Someone perching on the front of a garden chair puts 1,300 N on a thin slat, and this rail under it has to carry that load across 540 mm to the two side members. Measured from the middle of the slat's underside, which is flat and 31 mm wide, each side member offers an upright round-ended mortise 44.2 long, 10.2 wide and 19 deep, centred 35 mm down and 4 mm to the rear; a bearer meets the rail's rear face, 9 mm behind the middle, with two 8 mm dowels that stand out 11 mm at 12 and 27 mm down. The rail should not show below the side members, whose lower edge is about 83 mm down; it lives outdoors, and 400 are made a year.

Depth is the cheap way to stiffness here, so the rail stands on edge. At 70 × 18 it uses most of the hidden height.

The percher's moment is 1,300 × 0.54 / 4 = 176 N m. The full section would see 12 MPa. The two dowel holes, which fall at mid-span, raise that to about 15 MPa, well within teak's strength.

I mould the strip with 2 mm edge radii, saw it, and rout a tenon of 44 × 10 × 18 on each end, level with the rear face. Each tenon takes 650 N, a peak shear of about 2.3 MPa. The shoulders beside it keep the side members square.

The dowel holes are jig-drilled 12 deep, which gives the dowels 1 mm of room and leaves 6 mm of wood in front.

The model, in CadQuery:

```python
"""Front rail, lying on its rear face: x runs across the chair, y down and z forward.

The origin is the middle of the rear face, 35 mm below and 9 mm behind the middle of the slat's underside.
"""

import cadquery as cq

EASE = 2
SEAT_HALF = 270
SEAT_T = 18
FRONT_RAIL_W = 70  # stands on edge under the top slat and carries it
TENON_L, TENON_T, LEAD_IN = 18, 10, 1  # round-edged, to fill a routed mortise
FRONT_RAIL_TENON_W = 44
BEARER_DOWELS_DOWN = (12, 27)
DOWEL_D = 8
DOWEL_OUT = 11
DOWEL_ROOM = 1


def tenons(width):
    """Both bare-faced tenons of the rail, level with its rear face."""
    tenon = (
        cq.Workplane("YZ", origin=(SEAT_HALF, 0, TENON_T / 2))
        .slot2D(width, TENON_T)
        .extrude(TENON_L)
        .faces(">X")
        .edges()
        .chamfer(LEAD_IN)
    )
    return tenon, tenon.mirror("YZ")


def tenoned_strip(width, tenon_width):
    strip = (
        cq.Workplane("XY")
        .box(2 * SEAT_HALF, width, SEAT_T, centered=(True, True, False))
        .edges("|X")
        .fillet(EASE)
    )
    for tenon in tenons(tenon_width):
        strip = strip.union(tenon)
    return strip


dowel_holes = (
    cq.Workplane("XY")
    .pushPoints([(0, down - FRONT_RAIL_W / 2) for down in BEARER_DOWELS_DOWN])
    .circle(DOWEL_D / 2)
    .extrude(DOWEL_OUT + DOWEL_ROOM)
)

result = tenoned_strip(FRONT_RAIL_W, FRONT_RAIL_TENON_W).cut(dowel_holes)
```
